A driverless forklift carries a heavy bumper deck round its body. On each flank, one bracket joins the deck to the chassis, and the deck must come off for service.

Datum: the lower edge of the chassis side plate's outer face, at the bracket's middle.
- The side plate is 12 mm steel, upright, and can be welded.
- The deck's underside lies 20 mm above the datum. The deck is 20 mm thick and takes three countersunk M12 × 35 screws from above, 50 mm out from the side plate, at −130, 0 and +130 mm along the truck. Its inner edge runs 2 mm off the side plate.
- Nothing may hang below the datum. A rim hangs down 139 mm out from the side plate. Up to 370 mm of length is free.
- Load: half of a 70 kg bumper, and a person stepping on its front edge. Allow 2 kN downward at the front screw.
- 600 a year.

The deck has to sit 20 mm above the chassis's lower edge with nothing below, so the simplest bracket is a flat bar that fills that height: 20 mm S355 plate, laser-cut, welded along the side plate and painted with the chassis.

The screws come from above and nuts would hang below the bar, so the three holes are tapped M12. A 35 mm screw through a 20 mm deck leaves 15 mm of thread in the bar, more than one diameter.

I make it 100 mm wide, which puts the screws on its middle line and leaves 39 mm to the rim. At 340 mm long it runs 40 mm past the end screws. Strength isn't the issue: 2 kN at 50 mm, shared by only 130 mm of the weld's length, with a seam 5 mm deep above and another below, gives 100,000 / 7,580 = 13 MPa. The long seat keeps the deck level.

Square edges would leave no place for those seams. A fillet on top would hold the deck off its seat, as the deck starts 2 mm from the side plate; underneath, bar and plate are flush and leave no corner to fill. So the edge at the side plate has an 8 mm × 45° bevel milled above and below, along all 340 mm, and both seams are ground flush. The 4 mm left between the bevels sets the bar against the plate. The sum counts only 5 mm of each 8, as the weld may not reach the root. One bar fits either flank, turned end for end.

The part in FreeCAD (millimetres):

```python
"""Outrigger. The origin is the middle of its underside, 50 mm out from the side plate, which is at -y; x runs along the truck, z up."""

import FreeCAD as App
import Part
from FreeCAD import Vector

OUTRIGGER = (340, 100, 20)
OUTRIGGER_SCREWS = (-130, 0, 130)
OUTRIGGER_BEVEL = 8  # above and below, for seams on the side plate that are ground flush


length, width, t = OUTRIGGER
bar = Part.makeBox(length, width, t, Vector(-length / 2, -width / 2, 0))
bevelled = [e for e in bar.Edges
            if abs(e.CenterOfMass.y + width / 2) < 0.01 and abs(e.CenterOfMass.x) < 0.01]
bar = bar.makeChamfer(OUTRIGGER_BEVEL, bevelled)
holes = [Part.makeCylinder(12 / 2, t, Vector(x, 0, 0)) for x in OUTRIGGER_SCREWS]
bar = bar.cut(holes)

result = bar
Part.show(result)
```
